The front edge of a robot's lid has to be held down from inside and released from above by hand.

Datum: the lid's underside, midway between two 5.5 mm holes that lie 22 mm apart across the robot. The lid is 3 mm thick, and M5 thumb screws with 16 mm of thread come down through the holes. A fixed cross bar lies in front: its rear edge is 18 mm ahead of the datum, its underside 9 mm below it. That is with the lid drawn down on to the deck's ledge; until then a foam gasket holds the lid up to 1.5 mm higher. The lid is set down 18 mm too far back and then slid forward, and the piece has to find its way under the bar unseen.

When the arm presses on the ground, the lid's front pulls up with 300 N at each of these places. They are inside the hull and dry. There are two on each lid, so 200 a year.

The piece is a clamp with its screws between heel and toe. I mill the profile from 6061-T6, 34 mm wide, and tap the two M5 holes in a jig.

The toe's flat upper face lies 8.5 mm below the lid, 0.5 mm higher than the bar's underside, and its tip reaches 30 mm ahead of the screws. With the lid set back 18 mm the tip is 6 mm short of the bar, so it drops past. The last 6 mm slope down by 2.5 mm to find the gap, and slack screws let the hook hang lower while it slides in.

That 0.5 mm is the clamp's draw in hand. With the toe level with the bar's underside there is none: where bar and ledge together come out 0.2 mm thin, the hook meets the lid before the toe grips the bar, and the lid stays 0.2 mm loose. At 8.5 mm such a pair still leaves 0.3 mm of draw. At the nominal sizes the screws tip the hook by 1°, until its heel meets the lid and the toe grips the bar's rear edge.

The toe is 6.5 mm thick. 300 N at the far end of its flat, 10 mm from its root, give 3 N m on 239 mm³: 13 MPa. The heel bears on the lid 10 mm behind the screws, so together they pull at most 300 × 34 / 10 = 1,020 N. A 3.5 mm radius eases the inner corner.

The part in build123d (millimetres):

```python
"""Lid hook. Hanging on slack screws, its toe slides freely under the rim's cross bar; the screws then draw the lid down on to the deck's ledge."""

from math import atan2, cos, degrees, dist, pi, radians, sin, tan
from build123d import *

WALL_Z = 214
LID_Z = 226
LID_T = 3
DRAW = 0.5  # the toe's flat lies so much higher than the bar's underside, so that it grips before the hook meets the lid
CUT = Mode.SUBTRACT
CENTRE = [(0, 0)]
ALONG_X = Plane.YZ


def polar(r, angle, x=0, y=0):
    return x + r * cos(radians(angle)), y + r * sin(radians(angle))


def grid(xs, ys):
    return [(x, y) for x in xs for y in ys]


def both(v, middle=0):
    return middle - v, middle + v


HOOK_SCREWS = both(11)


def rounded_corner(before, corner, after, r):
    """The start, middle and end of the arc that rounds a corner."""
    ways = [atan2(p[1] - corner[1], p[0] - corner[0]) for p in (before, after)]
    half = ((ways[1] - ways[0] + pi) % (2 * pi) - pi) / 2
    leg, gap = r / tan(abs(half)), r / sin(abs(half)) - r
    return [polar(q, degrees(ways[0] + k * half), *corner[:2]) for k, q in enumerate((leg, gap, leg))]


def outline(points):
    """A face through corners (x, y) or (x, y, radius)."""
    area = sum(a[0] * b[1] - b[0] * a[1] for a, b in zip(points, [*points[1:], points[0]]))
    line = points if area > 0 else points[::-1]
    corners = [rounded_corner(a, b, c, b[2]) if b[2:] and b[2] else [b[:2]] for a, b, c in zip([line[-1], *line], line, [*line[1:], line[0]])]
    edges = []
    for here, then in zip(corners, [*corners[1:], corners[0]]):
        edges += [Edge.make_three_point_arc(*here)] if here[1:] else []
        edges += [Edge.make_line(here[-1], then[0])] if dist(here[-1], then[0]) > 1e-6 else []
    return Face(Wire(edges))


def slab(face, z0, z1, plane=Plane.XY, mode=Mode.ADD):
    """Extrudes a sketch between two heights above the plane."""
    extrude(plane.offset(z0) * face, amount=z1 - z0, dir=plane.z_dir, mode=mode)


def boss(d, z0, z1, points=CENTRE, plane=Plane.XY, mode=Mode.ADD):
    with Locations(*(plane.location * Pos(x, y, (z0 + z1) / 2) for x, y in points)):
        Cylinder(d / 2, abs(z1 - z0), mode=mode)


def drill(d, z0, z1, points=CENTRE, plane=Plane.XY):
    boss(d, z0, z1, points, plane, CUT)


drop = LID_Z - LID_T - WALL_Z
with BuildPart() as hook:
    slab(outline([(-10, 0), (14, 0), (14, DRAW - drop, 3.5), (24, DRAW - drop), (30, -drop - 2), (30, -drop - 6), (-10, -drop - 6)]), -17, 17, ALONG_X)
    drill(5, 0, -drop - 6, grid(HOOK_SCREWS, [0]))

result = hook.part
```
